A robot's base is stopped after a full turn by a hanging steel pin that swings to either side. On each side a small replaceable piece must take the rubbing, so that the cast frame doesn't wear.

Datum: the pin's hanging axis, at the frame's flat underside. The pin is 36 mm across and swings about a pivot 28 mm above that underside, up to 20° each way. One M6 thread for each piece lies 41 mm to the side and 4 mm ahead of the pin's axis. The frame's own pocket meets the pin at the same angle and takes a hard stop, which loads the pin's foot with up to 14.6 kN.

Number needed: 3,000 a year, the same piece left and right. It works in dust and oil mist.

Since the frame takes the hard stop, this piece only has to offer a renewable edge in the right place. A flat plate of mild steel S235 is enough: laser-cut, tumbled and painted.

It is 5 mm thick. At its lower face, 33 mm below the pivot, the flank of the swung pin lies 33 × tan 20° + 18 / cos 20° = 31.2 mm from the middle. The working edge is therefore cut 9.8 mm from the screw, and touches the pin just as it reaches its pocket, if the plate sits centred on its screw. But the hole leaves 0.3 mm of play each way, and a plate that sits back leaves the rubbing to the frame. It must therefore be pushed toward the pin, as far as the hole allows, before its screw is tightened. It then stands 0.3 mm ahead of the pocket. A hard stop overcomes the screw's friction, about 1.5 kN, and slides the plate back until the pocket takes the load; after that it must be set again.

The plate is 44 mm long, to cover the pin's full width even though the screw stands 4 mm ahead. Its outline is symmetrical about the screw in that direction, so one part turned round serves both sides. A single 6.6 mm hole holds it. The other edge is cut 9.8 mm from the screw too, so either may face the pin. With that edge at a round 10 mm, nobody could tell the two apart by eye, and a plate fitted the wrong way round would stand 0.5 mm ahead of the pocket, not 0.3 mm. A hard stop would then use up all but 0.1 mm of the hole's 0.6 mm of play, and an edge cut slightly too far out would put the load on the M6 screw. With both at 9.8 mm, 0.3 mm of play is left whichever way round the plate is fitted.

CAD program (FreeCAD, mm):

```python
"""Stop bracket. The origin is the screw's axis at the frame's underside; Z points down and -Y toward the pin. CHIN is the underside's height on the robot."""

import math
import FreeCAD as App
import Part
from FreeCAD import Vector


def oblong(u0, u1, v0, v1, thick, r):
    box = Part.makeBox(u1 - u0, v1 - v0, thick, Vector(u0, v0, 0))
    upright = [e for e in box.Edges if abs(e.Vertexes[0].Z - e.Vertexes[1].Z) > 1e-6]
    return box.makeFillet(r, upright)


CLEAR = {3: 3.4, 4: 4.5, 5: 5.5, 6: 6.6, 8: 9, 10: 11, 12: 13.5, 16: 18.5}
CHIN = 248
STOP_PIN_X, STOP_PIN_D, STOP_PIN_PIVOT, STOP_PIN_SWING = 168, 36, 276, 20


def stop_pin_reach(z):
    """How far aside the swung pin's flank lies at this height."""
    swing = math.radians(STOP_PIN_SWING)
    return round((STOP_PIN_PIVOT - z) * math.tan(swing) + STOP_PIN_D / 2 / math.cos(swing) + 0.05, 1)


BRACKET_SCREWS = [(STOP_PIN_X + 4, y) for y in (-41, 41)]
BRACKET_THICK = 5
BRACKET_EDGE = BRACKET_SCREWS[1][1] - stop_pin_reach(CHIN - BRACKET_THICK)  # from the screw to both long edges, so that either may face the pin
STOP_BRACKET = oblong(-22, 22, -BRACKET_EDGE, BRACKET_EDGE, BRACKET_THICK, 3)  # takes the wear; the frame's pocket takes a hard stop

hole = Part.makeCylinder(CLEAR[6] / 2, BRACKET_THICK + 2, Vector(0, 0, -1))
bracket = STOP_BRACKET.cut(hole)  # the plate is pushed toward the pin, as far as this allows, before its screw is tightened

result = bracket
Part.show(result)
```
